This upright plate carries the right-hand running gear of a 4 kg indoor tracked robot, 1,000 a year. With x forward from the drive axis and z up from the floor, in mm, its inner face takes a gearmotor at (0, 61) with a 7 mm boss and two M3 threads 17 apart along x; M6 axles stand at (31, 22.9), (112, 22.9), (200, 22.9) and (228, 57), a fifth adjusts from (94.5, 70) to (94.5, 96), and cross panels bring M3 nuts to (154.5, 82.5), (180.5, 82.5), (205.6, 76.1), (213.2, 65.6), (178, 43.5), (197, 43.5), (-36.6, 59.1) and (-34.8, 70.5). A top plate rests at z 117.7, its screw holes at x -2 and 122, 11 inboard of the outer face; the track runs 3.5 outboard, a wheel may push up with 20 N at 23.5 outboard, and 10 mm sills pass beneath.

One flat plate can hold every axle in line, and a single bend along its top gives the top plate its seat. I laser-cut it from 2.28 mm 5052, bend it and anodise it.

The worst wheel load bends the plate by 20 N x 23.5 mm = 470 N mm. Even if only the 8.6 mm of metal in the ring round an axle hole carried that, it would see 63 MPa. The 7.5 mm radius round each road axle leaves the lowest edge 15.4 mm above the floor, over the 10 mm sill.

With the track 3.5 mm away, a pan head would leave about 1 mm, so the panel and motor screws are countersunk from outside. The sinks are 1.2 mm deep and leave 1.1 mm of straight hole.

The adjustable axle gets an upright slot 6.4 mm wide. The top flange has 4.2 mm holes for M3 clinch nuts and is narrower between them. Three windows lighten the web, and there are two spare M3 holes.

CAD program (CadQuery, mm):

```python
"""Right side plate."""

import math
import cadquery as cq

SHEET = 2.28
BEND_OUT = 2 * SHEET  # outside radius of every bend
SIDE_Y = 71  # outer face of the side plates
TOP_Z = 120
FLANGE_Z = TOP_Z - SHEET
TOP_X = (-14, 135)
TOP_SCREWS = [(x, s * 60) for s in (-1, 1) for x in (-2, 122)]
M3_HOLE = 3.2
M6_HOLE = 6.4
CLINCH_HOLE = 4.2
M3_SINK = 5.6
FLANGE_HOLE = 8
HOOD_AT = (143.5, 90.5)
HOOD_HOLES = (11, 37)
NOSE_AT, NOSE_SLOPE, NOSE_HOLES = (205, 90.5), 54, (12, 25)
REAR_AT = (-46, 51)
REAR_SLOPE = 81
REAR_HOLES = (9.5, 21)
TRAY_AT = (204, 35.5)
TRAY_HOLES = (7, 26)
KNUCKLE_R = 1.8
CLEAT = 0.8
WHEEL_R = 18.5
ROAD_Z = CLEAT + 2 * KNUCKLE_R + WHEEL_R
ROAD_X = (31, 112, 200)
IDLER = (228, 57)
ROLLER_X, ROLLER_SLOT = 94.5, (70, 96)  # the slot takes up 9.5 mm of track, so a worn one is shortened by a link
SPROCKET = (0, 61)
MOTOR_BOSS = 7
MOTOR_HOLES = 17
SIDES = (-1, 1)  # right, left

WHEELS = [*((x, ROAD_Z) for x in ROAD_X), IDLER]
PANELS = {  # each cross panel's place, and the holes along its flanges
    "Hood": (cq.Location((HOOD_AT[0], 0, HOOD_AT[1])), HOOD_HOLES),
    "Nose panel": (cq.Location((NOSE_AT[0], 0, NOSE_AT[1]), (0, 1, 0), NOSE_SLOPE), NOSE_HOLES),
    "Rear panel": (cq.Location((REAR_AT[0], 0, REAR_AT[1]), (0, 1, 0), -REAR_SLOPE), REAR_HOLES),
    "Battery tray": (cq.Location((TRAY_AT[0], 0, TRAY_AT[1]), (0, 1, 0), 180), TRAY_HOLES),
}
PANEL_SCREWS = [
    (p[0], p[2])
    for place, holes in PANELS.values()
    for x in holes
    for p in [(place * cq.Location((x, 0, -FLANGE_HOLE))).toTuple()[0]]
]
MOTOR_SCREWS = [(SPROCKET[0] + s * MOTOR_HOLES / 2, SPROCKET[1]) for s in SIDES]


def outline(corners):
    """A face through corners (x, y) or (x, y, radius)."""
    face = cq.Sketch().face(cq.Wire.makePolygon([cq.Vector(*c[:2]) for c in corners], close=True))
    for x, y, radius in (c for c in corners if len(c) == 3):
        face = face.reset().vertices(cq.NearestToPointSelector((x, y, 0))).fillet(radius)
    return face.reset()


def side_sheet(corners):
    """A sheet in the side's plane, with its outline through corners."""
    return cq.Workplane("XZ", origin=(0, SIDE_Y, 0)).placeSketch(outline(corners)).extrude(SHEET)


def bend(x, y, z):
    """A square bend along x between the limits x, about the line (y, z), from the top round to +y."""
    inner, diagonal = BEND_OUT - SHEET, math.sqrt(0.5)
    return (
        cq.Workplane("YZ", origin=(x[0], 0, 0))
        .moveTo(y + BEND_OUT, z)
        .threePointArc((y + BEND_OUT * diagonal, z + BEND_OUT * diagonal), (y, z + BEND_OUT))
        .lineTo(y, z + inner)
        .threePointArc((y + inner * diagonal, z + inner * diagonal), (y + inner, z))
        .close()
        .extrude(x[1] - x[0])
    )


def make_side():
    knee = FLANGE_Z - BEND_OUT
    rear, front = TOP_X[0] + 1, TOP_X[1]
    return (
        side_sheet([
            (rear, knee), (rear, knee - 11), (13, knee - 10, 3), (12, 95, 3), (-41, 82.5, 4), (-46.5, 49, 4),
            (ROAD_X[0], 18), (62, 28, 15), (82, 28, 15), (ROAD_X[1], 18), (140, 28, 15), (172, 28, 15), (ROAD_X[2] + 3, 17.5),
            (IDLER[0] + 7, IDLER[1] - 5.5), (IDLER[0], IDLER[1] + 8), (220, 65.5, 3), (202, 89.5, 2), (149, 89.5, 6), (122, 108, 3), (front, knee - 1.5), (front, knee),
        ])
        .pushPoints([(rear, knee - 5.5)]).circle(5.5).extrude(SHEET)  # ear round the rear spare hole
        .pushPoints(WHEELS[:3]).circle(7.5).extrude(SHEET)
        .pushPoints([IDLER]).circle(9).extrude(SHEET)
        .cut(side_sheet([(40, 54, 3), (83, 54, 3), (89, 70.5, 3), (46, 70.5, 4)]))
        .cut(side_sheet([(103, 54, 3), (158, 54, 3), (165, 70.5, 4), (101, 70.5, 3)]))
        .cut(side_sheet([(90, 106.5, 2), (106, 94.5, 3), (134, 92.5, 2), (116, 106.5, 3)]))
        .pushPoints([(ROLLER_X, sum(ROLLER_SLOT) / 2)])
        .slot2D(ROLLER_SLOT[1] - ROLLER_SLOT[0] + M6_HOLE, M6_HOLE, 90)
        .cutBlind(SHEET)
        .pushPoints(WHEELS).circle(M6_HOLE / 2).cutBlind(SHEET)
        .pushPoints([SPROCKET]).circle(MOTOR_BOSS / 2 + 0.15).cutBlind(SHEET)
        .pushPoints([(rear, knee - 6), (90, 42)]).circle(M3_HOLE / 2).cutBlind(SHEET)  # spare holes
    )


def make_left_side_plate():
    start, end, edge = TOP_X[0] + 1, TOP_X[1], SIDE_Y - BEND_OUT
    flange = (
        cq.Workplane("XY", origin=(0, 0, FLANGE_Z))
        .placeSketch(outline([(start, edge), (start, 54.5, 2), (4, 54.5, 2), (6, 62.5, 2), (113, 62.5, 2), (115, 54.5, 2), (end, 54.5, 2), (end, edge)]))
        .extrude(-SHEET)
        .pushPoints(TOP_SCREWS[2:])
        .hole(CLINCH_HOLE)
    )
    return (
        make_side()
        .union(bend((start, end), edge, FLANGE_Z - BEND_OUT))
        .union(flange)
        .copyWorkplane(cq.Workplane("ZX", origin=(0, SIDE_Y, 0)))
        .pushPoints([(z, x) for x, z in PANEL_SCREWS + MOTOR_SCREWS])
        .cskHole(M3_HOLE, M3_SINK, 90)
    )


def make_right_side_plate():
    return make_left_side_plate().mirror("XZ")


result = make_right_side_plate()
```
